Please design the upper shell of a blotter's lid. Datum: lid's middle plane and hinge axis; y forward, z up.

Inside is a metal hood, 100 mm wide, with its top at z 16. On the middle plane, at y 145, a 10 mm column rises through it to z 42.5 at most. A fan on the hood, at y 112, blows up into the shell. This air must leave at the back and not return to the hood's open front end at y 248, where fresh air enters. A wire passes forward on each side, 44 mm off the middle.

Four 3.5 mm screws come from below at x ±60: y 202 (seat z -5.5) and y 49 (seat z 16).

A handle straddles the shell, its arms 114 mm apart inside. It turns 45° on pins at y 149, z 5 and needs centring there. Stop pins sit at y 175.5, z 5. All pins are 10 mm thick.

Hinge posts stand 33 to 60 mm either side at the back, up to z 11.5. The next lid's middle is 145 mm away. 6,000 a year.

Handle and air both shape this shell. It is moulded in PC-ABS V0 with 3 mm walls and 1° draft, or 0.6° on the inner wall, the bosses and the hollows for the handle's heel. Where the handle's heel swings, at y 90 to 116, the hump's side walls thin to 1.2 mm at their foot. One slide forms the exhaust slots, and one at each side forms the pin holes.

Between the handle's arms the shell is a hump, 111 mm wide at the top, which leaves 1 mm a side. Round each pivot a land 18 mm wide closes that gap to 0.4 mm and so centres the handle. The pins pass through 11 mm holes. Outside the hump the shell is cut away for the handle's swing.

A wall, 2.2 mm thick at the roof and 1.1 mm at its lower edge, crosses the inside at y 202 and fits round the hood. Without it the fan's exhaust would reach the hood's open front. It has a 7 mm gap for the wire on each side. Eleven slots, 3 x 16 mm, let the air out at the back.

Four bosses, 7.5 mm thick, reach down to the screw seats. Notches at the back clear the hinge posts.

CAD program (CadQuery, mm):

```python
"""Lid cover. Here y runs to the rear, and the hinge axis is at y 202, z 136: the brief's y is 202 - y, and its z is z - 136."""

import math
import cadquery as cq

SIDES = (-1, 1)
DRAFT = 1
LEAST_DRAFT = 0.6
PLAY = 0.2
SLOPE = math.tan(math.radians(DRAFT))
BOSS_D = 7.5
PILOT_D = 2.8
WIDTH, HEIGHT, REAR = 300, 182.5, 220
LID_W, LID_Y, LID_Z, LID_R, COVER_WALL = 143, (-82, 216.5), 121, 12, 3
EDGE_R, BEVEL = 4, 10.5
HUMP_W, HUMP_FRONT, HUMP_R = 111, -66, 14
POCKET_Y, SWEEP_R = (17, 112), 52.5
VENTS, VENT_PITCH, VENT_W = 11, 5.4, 3
LID_SCREWS = [(s * 60, y) for s in SIDES for y in (0, 153)]
BAFFLE_Y, WIRE_GAP_X = 0, 44
POST_X = 33
POST_W = 27
NOTCH_Y, NOTCH_Z = 188, 151
HANDLE_FRONT = -129
HANDLE_Z = 163
GRIP_BACK = -92
PIVOT_Y = 53
PIVOT_Z = 141
CHEEK_R = 35
CHEEK_SLANT = 48
STOP_R = 26.5
PIN_CLEAR = 11
HANDLE_PINS = [(PIVOT_Y, PIVOT_Z), (PIVOT_Y - STOP_R, PIVOT_Z)]
EAVES_Z = HEIGHT - 1.5  # the cover's lip, which the handle's heel swings under
EAVES_Y = PIVOT_Y + math.sqrt(SWEEP_R ** 2 - (EAVES_Z - PIVOT_Z) ** 2)
HOOD_W = 100
HOOD_Z = 127.5
HOOD_TOP = 152
HOOD_T = 3
EAR_Z = {y: z for (_, y), z in zip(LID_SCREWS, (HOOD_Z, HOOD_TOP - HOOD_T))}


def outline(points):
    """A sketch through (x, y) or (x, y, corner radius)."""
    corners = [p[:2] for p in points]
    sketch = cq.Sketch().polygon(corners + corners[:1])
    for p in points:
        if len(p) > 2:
            corner = cq.selectors.NearestToPointSelector((p[0], p[1], 0))
            sketch = sketch.reset().vertices(corner).fillet(p[2])
    return sketch.reset()


def oblong(width, y0, y1, r, x=0):
    sketch = cq.Sketch().rect(width, y1 - y0).vertices().fillet(r).reset()
    return sketch.moved(cq.Location((x, (y0 + y1) / 2, 0)))


def drafted(sketch, start, end, draft=DRAFT, plane="XY"):
    """The sketch extruded from start to end along the plane's normal, narrowing on its way."""
    return cq.Workplane(plane).workplane(offset=start).placeSketch(sketch).extrude(end - start, taper=draft)


def pad(width, y0, y1, z0, z1, r, x=0, draft=DRAFT):
    return drafted(oblong(width, y0, y1, r, x), z0, z1, draft)


def peg(x, y, d, start, high, draft):
    """A round boss or hole, narrowing upward, or widening if the draft is negative."""
    top_r = d / 2 - high * math.tan(math.radians(draft))
    return cq.Workplane(obj=cq.Solid.makeCone(d / 2, top_r, high, cq.Vector(x, y, start)))


def span(size, middle=0):
    return middle - size / 2, middle + size / 2


def across(sketch):
    """A side view (y, z), extruded to both sides."""
    return drafted(sketch, -WIDTH, WIDTH, 0, "YZ")


def round_pivot(angle, r):
    """The (y, z) of a point r from the handle's pivot, at an angle from straight down toward the rear."""
    return PIVOT_Y + r * math.sin(math.radians(angle)), PIVOT_Z - r * math.cos(math.radians(angle))


def lid_block(front, back, front_r, inset):
    """The drafted outside that lid and handle share."""
    half, low = LID_W / 2 - inset + 20 * SLOPE, LID_Z - 20
    front, back = front + inset - 20 * SLOPE, back - inset + 20 * SLOPE
    front_r, back_r = front_r - inset, 7 - inset
    sketch = outline([(half, front, front_r), (half, back, back_r), (-half, back, back_r), (-half, front, front_r)])
    return drafted(sketch, low, HEIGHT - inset).faces(">Z").edges().fillet(EDGE_R - inset)


def slant_y(z, gap):
    """Where the slanted front edge of the handle's cheek, or a line a gap outside it, passes the height z."""
    return PIVOT_Y - (CHEEK_R + gap + (z - PIVOT_Z) * math.cos(math.radians(CHEEK_SLANT))) / math.sin(math.radians(CHEEK_SLANT))


def handle_relief(inset=0):
    """What the lid gives up to the handle, seen from the side."""
    gap, low, high = 1.5 + inset, LID_Z - 25, HEIGHT + 5
    shoulder, knee = HANDLE_Z - gap, LID_Z + 5 - 0.4 * inset
    front = [(HANDLE_FRONT, high), (HANDLE_FRONT, shoulder), (slant_y(shoulder, gap), shoulder, 45 - gap), (slant_y(knee, gap), knee), (slant_y(knee, gap) + 1, low)]
    if inset:
        return across(outline(front + [(POCKET_Y[1] + 0.7 * inset - 0.3, low), (POCKET_Y[1] + 0.7 * inset + 0.7, high)]))
    heel = (
        cq.Workplane("YZ")
        .moveTo(EAVES_Y, low)
        .lineTo(POCKET_Y[1] + 4, low)
        .lineTo(*round_pivot(103, SWEEP_R))
        .threePointArc(round_pivot(120, SWEEP_R), (EAVES_Y, EAVES_Z))
        .close()
        .extrude(WIDTH, both=True)
    )
    return across(outline(front + [(EAVES_Y, low), (EAVES_Y, high)])).union(heel)


def belly():
    """All that lies above the lid's underside, which is bevelled at both ends."""
    front, back, z, rise = LID_Y[0] + BEVEL, LID_Y[1] - BEVEL, LID_Z, 120
    return across(outline([(front - rise, z + rise), (front, z), (back, z), (back + rise, z + rise)]))


def hump_half(z):
    return HUMP_W / 2 + (HEIGHT - z) * SLOPE


def lid_form(inset=0):
    low, top, back = LID_Z - 5, HEIGHT - inset, POCKET_Y[1] + 2 * HUMP_R
    sections = [
        oblong(2 * (hump_half(z) - inset), front + inset, back, HUMP_R - inset).moved(cq.Location((0, 0, z)))
        for z, front in ((low, LID_Y[0] + 1), (top, HUMP_FRONT))
    ]
    hump = (
        cq.Workplane("XY")
        .placeSketch(*sections)
        .loft(ruled=True)
        .faces(">Z")
        .edges()
        .fillet(HEIGHT - EAVES_Z - 0.1)
    )
    return lid_block(*LID_Y, LID_R, inset).cut(handle_relief(inset)).union(hump)


def hinge_notches():
    notch = pad(POST_W + 2.6, NOTCH_Y, REAR + 5, LID_Z - 1, NOTCH_Z, 1, POST_X + POST_W / 2)
    return notch.mirror("YZ", union=True)


def eaves_hollows():
    x0, x1 = hump_half(HEIGHT) - 0.7, LID_W / 2 - COVER_WALL
    hollow = pad(x1 - x0, EAVES_Y - 0.7, POCKET_Y[1], LID_Z - 1, HEIGHT - COVER_WALL, 0.8, (x0 + x1) / 2, LEAST_DRAFT)
    return hollow.mirror("YZ", union=True)


def exhaust_slots():
    slots = cq.Sketch().rarray(VENT_PITCH, 1, VENTS, 1).rect(VENT_W, 16).reset().vertices().fillet(1.4).reset()
    return cq.Workplane("XZ", origin=(0, LID_Y[1] + 1, 165)).placeSketch(slots).extrude(7)


def baffle():
    """A wall across the cover keeps the fan's exhaust from the intake; it has a gap for a wire on each side."""
    wall = pad(LID_W, *span(2.2, BAFFLE_Y), HEIGHT - 1, HOOD_Z + HOOD_T + 0.5, 0.9, draft=LEAST_DRAFT)
    wall = wall.cut(pad(HOOD_W + 1, *span(9, BAFFLE_Y), HOOD_Z, HOOD_TOP + 0.5, 1))
    for s in SIDES:
        wall = wall.cut(pad(7, *span(9, BAFFLE_Y), HOOD_TOP, HOOD_TOP + 8.5, 1, s * WIRE_GAP_X))
    return wall


def handle_opening(grow=0):
    low = PIVOT_Z - CHEEK_R - 3
    return pad(2 * (hump_half(low) + 1 + grow), GRIP_BACK - 1.4 - grow, REAR, low, HEIGHT + 1, 12 + grow)


land = drafted(oblong(18, LID_Z - 9, PIVOT_Z + 9, 8.9, PIVOT_Y), HUMP_W / 2, LID_W / 2, 0, "YZ")
land = land.intersect(handle_opening(-2 * PLAY))  # centres the handle at its pivot

inside = lid_form(COVER_WALL).cut(baffle())
for x, y in LID_SCREWS:
    ear_top = EAR_Z[y] + HOOD_T
    inside = inside.cut(peg(x, y, BOSS_D, ear_top, HEIGHT - ear_top, -LEAST_DRAFT))

cover = (
    lid_form()
    .union(land)
    .union(land.mirror("YZ"))
    .cut(inside)
    .intersect(belly())
    .cut(eaves_hollows())
    .cut(hinge_notches())
    .cut(exhaust_slots())
)
for (x, y), depth in zip(LID_SCREWS, (10, 26) * 2):
    cover = cover.cut(peg(x, y, PILOT_D, EAR_Z[y] + HOOD_T, depth, LEAST_DRAFT))
pins = cq.Workplane("YZ").pushPoints(HANDLE_PINS).circle(PIN_CLEAR / 2).extrude(LID_W / 2, both=True)

result = cover.cut(pins)
```
